Lid for the gearbox inside a rolling cat toy. Datum: ball centre, x along the axle; places across it are (y, z), in mm.

- The case's rim lies at x = 10.0. Its mouth, which the lid closes, is drawn tight round four circles: radius 7.7 on the axle and on the second pin, 7.9 on the first pin, and 3.2 on the motor's pinion at (−7.64, −4.75). The wall round it is 0.9 mm thick there. Screws, 1.7 × 5, go into 3.7 mm posts on the outside of this wall, at (14.3, 2.2) and (−9.6, −12.6).
- Two 1.0 mm steel pins at (0, −9.5) and (7.64, −4.75) end at x = 14.6 ± 0.5. The lid supports them and keeps them in.
- The 3.0 mm output shaft turns in the lid at 300 rpm and leaves through it. Its collar ends at 13.2.
- Inside turn a 14.5 mm wheel on the axle, up to 13.1, and a 5.0 mm pinion on the second pin, up to 13.2.
- A gear on the first pin thrusts against the lid with a 2.8 mm nose, which ends at 9.8.
- Outside: an 8.2 mm hub from x = 14.8, a wall at 16.0, and a sphere of radius 21.6 all round.
- 200,000 a year, greased, about 12 N from the teeth.

Shaft and gear nose both rub on the lid, so it is moulded in acetal and is its own bearing. That saves a bush.

A flat plate would have to clear the tall output wheel everywhere. Instead the plate is 1 mm thick on the rim, and only a drum over the wheel and its pinion rises, with its roof from 13.4 to 14.4 mm. The roof stays 0.2 mm off the shaft's collar and 0.4 mm off the hub. The low plate leaves a flat face for the gear's nose and lets a driver reach both screws. Its lowest corner stays inside the sphere by about 0.2 mm.

The shaft runs in a 3.2 mm hole. The pins sit in blind 1.05 mm holes that end at 15.2 mm, just past the longest pin at 15.1, so the lid always seats and the pins cannot leave. Bosses of 3 mm carry these holes and end at 15.6, clear of the wall.

CAD program (build123d, mm):

```python
"""Gear lid."""

import math
from build123d import *

BALL_R = 25.0  # over the tread
DRAFT = 0.75
BOSS_D = 3.8
CLEAR_D = 1.9
LEAD_IN = 0.3
MODULE = 0.4
PINION_TEETH = 10
WHEEL_TEETH = 35
CENTRES = MODULE * (PINION_TEETH + WHEEL_TEETH) / 2
FIRST_DROP = 9.5
FIRST_AT = (0, -FIRST_DROP)  # axles as (y, z) in the ball
SECOND_AT = (math.sqrt(CENTRES**2 - (FIRST_DROP / 2) ** 2), -FIRST_DROP / 2)
MOTOR_AT = (-SECOND_AT[0], SECOND_AT[1])
PIN_D = 1.0
PIN_L = 12.0
PIN_X = 2.6
PIN_PLAY, PIN_BOSS_END = 0.6, 15.6  # the lid seats over the longest pin that ISO 2338 allows
END_PLAY = 0.1
CASE_X = (4.4, 5.5, 10.0)  # the gear case: back, floor, rim; the lid lies on the rim
CASE_WALL = 1.0
CASE_BLEND, CASE_LAND = CASE_WALL / 2, 0.6  # inside corners; the plate reaches past the blend at the drum's foot
WHEEL_ROOM, FIRST_ROOM, PINION_ROOM = 7.7, 7.9, 3.2
LID_X = (13.4, 14.4)  # roof of the drum, inside and outside
LID_SCREWS = [(14.3, 2.2), (-9.6, -12.6)]
PIN_BOSS_D = 3.0
SHAFT_D = 3.0
ON_FLOOR = (Align.CENTER, Align.CENTER, Align.MIN)


def across(x):
    """The plane across the ball's axis at x; a sketch on it has the ball's y and z."""
    return Plane.YZ.offset(x)


def wrap(circles, grow=0.0):
    """The outline drawn tight round circles (centre, radius) that are listed anticlockwise."""
    corners = []
    for (a, ra), (b, rb) in zip(circles, circles[1:] + circles[:1]):
        way = math.atan2(b[1] - a[1], b[0] - a[0]) - math.acos((ra - rb) / math.dist(a, b))
        corners += [(c[0] + (r + grow) * math.cos(way), c[1] + (r + grow) * math.sin(way)) for c, r in ((a, ra), (b, rb))]
    with BuildSketch() as sketch:
        with BuildLine():
            for k in range(0, len(corners), 2):
                side = Line(corners[k], corners[k + 1])
                TangentArc(corners[k + 1], corners[(k + 2) % len(corners)], tangent=side % 1)
        make_face()
    return sketch.sketch


GEAR_ROOM = [((0, 0), WHEEL_ROOM), (MOTOR_AT, PINION_ROOM), (FIRST_AT, FIRST_ROOM), (SECOND_AT, WHEEL_ROOM)]
DRUM_ROOM = [((0, 0), WHEEL_ROOM), (SECOND_AT, PINION_ROOM)]


def dot(at, diameter):
    """A circle round an axle or a screw."""
    with BuildSketch() as sketch:
        with Locations(at):
            Circle(diameter / 2)
    return sketch.sketch


def rooted(outline, face, end):
    """A drafted feature that rises from the wall at x = face to x = end, with its foot blended into that wall."""
    with BuildPart() as part:
        with BuildSketch(across(face)):
            add(outline)
        extrude(amount=end - face, taper=DRAFT)
        with BuildSketch(across(face)):
            Circle(BALL_R)
        wall = extrude(amount=math.copysign(CASE_WALL, face - end))
        fillet(part.edges().filter_by_position(Axis.X, face - END_PLAY, face + END_PLAY).filter_by(lambda e: e not in wall.edges()), CASE_BLEND)
        split(bisect_by=across(face), keep=Keep.TOP if end > face else Keep.BOTTOM)
    return part.part


def cupped(outline, mouth, floor):
    """A drafted room from x = mouth to x = floor, rounded at its floor."""
    with BuildPart() as part:
        with BuildSketch(across(mouth)):
            add(outline)
        extrude(amount=floor - mouth, taper=DRAFT)
        fillet(part.edges().group_by(Axis.X)[-1 if floor > mouth else 0], CASE_BLEND)
    return part.part


rim, (roof, top), pin_end = CASE_X[2], LID_X, PIN_X + PIN_L + PIN_PLAY
with BuildPart() as part:
    with BuildSketch(across(rim)):
        add(wrap([((0, 0), WHEEL_ROOM + CASE_LAND), *GEAR_ROOM[1:]], CASE_WALL))
        with Locations(*LID_SCREWS):
            Circle(BOSS_D / 2)
    extrude(amount=CASE_WALL)
    add(rooted(wrap(DRUM_ROOM, CASE_WALL), rim + CASE_WALL, top))  # drum over the output gear
    fillet(part.edges().group_by(Axis.X)[-1], CASE_BLEND + CASE_WALL)
    for at, face in ((FIRST_AT, rim + CASE_WALL), (SECOND_AT, top)):
        add(rooted(dot(at, PIN_BOSS_D), face, PIN_BOSS_END))
    add(cupped(wrap(DRUM_ROOM), rim, roof), mode=Mode.SUBTRACT)
    with BuildSketch(across(rim)):
        Circle(SHAFT_D / 2 + END_PLAY)
        with Locations(FIRST_AT, SECOND_AT):  # blind, so that the pins are captive
            Circle((PIN_D + END_PLAY / 2) / 2)
        with Locations(*LID_SCREWS):
            Circle(CLEAR_D / 2)
    extrude(amount=pin_end - rim, mode=Mode.SUBTRACT)
    with Locations(across(rim).location * Pos(*FIRST_AT), across(roof).location * Pos(*SECOND_AT)):
        Cone(PIN_D / 2 + LEAD_IN, PIN_D / 2, LEAD_IN, align=ON_FLOOR, mode=Mode.SUBTRACT)

result = part.part
```
